Two air tubes run along a telescopic boom, 120 mm to each side of its centre plane, and three of these parts carry them. Two are welded on top of a boom 100 mm wide, whose rounded corners leave 80 mm of it flat, the third on a raised block 55 mm wide, with all three seats at the same height.

Each tube sits in a clamp whose foot is 94 mm wide and 15 mm deep along the boom. Two M6 bolts, 72 mm apart across the boom, come up from below into each clamp. A clamp brings about 60 N of weight and an estimated 100 N of drag along the boom when the tubes slide. A hydraulic cylinder lies over the centre; it sags to 17 mm above the seat. The parts live outdoors, and 240 are made a year.

The loads are small, so straightness and bolt access decide the shape. It is a flat bar, 340 × 40 × 10 mm, laser cut from S235 and welded across the boom.

The clamps' feet reach 167 mm from the centre, and the 340 mm length just covers them. Four 6.6 mm holes at 84 and 156 mm from the centre take the bolts. The inner pair is 34 mm outside the wide boom's side, so a spanner reaches the heads from below.

On the narrow block the bar overhangs 92 mm to the tube. There 60 N gives about 8 MPa in the 10 mm thickness; the thickness is there to hold the bar flat through welding, so that the tubes stay in line. It also leaves 7 mm under the sagging cylinder. The bar is symmetrical, so the same piece serves all three places.

The part in FreeCAD (millimetres):

```python
"""Cross bar."""

import FreeCAD as App
import Part
from FreeCAD import Vector

BAR_L = 340
BAR_W = 40
BAR_T = 10
AIR_X = 120
CLAMP_BOLTS = 72
CLEAR = {4: 4.5, 5: 5.5, 6: 6.6, 8: 9, 10: 11, 12: 13.5, 16: 17.5}


def pair(apart):
    return (-apart / 2, apart / 2)


CLAMP_HOLES = [(x + dx, 0) for x in pair(2 * AIR_X) for dx in pair(CLAMP_BOLTS)]

bar = Part.makeBox(BAR_L, BAR_W, BAR_T, Vector(-BAR_L / 2, -BAR_W / 2, 0))
corners = [
    e for e in bar.Edges
    if e.BoundBox.ZLength > BAR_T / 2
]
bar = bar.makeFillet(6, corners)

holes = [
    Part.makeCylinder(CLEAR[6] / 2, BAR_T + 2, Vector(x, y, -1))
    for x, y in CLAMP_HOLES
]
bar = bar.cut(holes)

result = bar
Part.show(result)
```
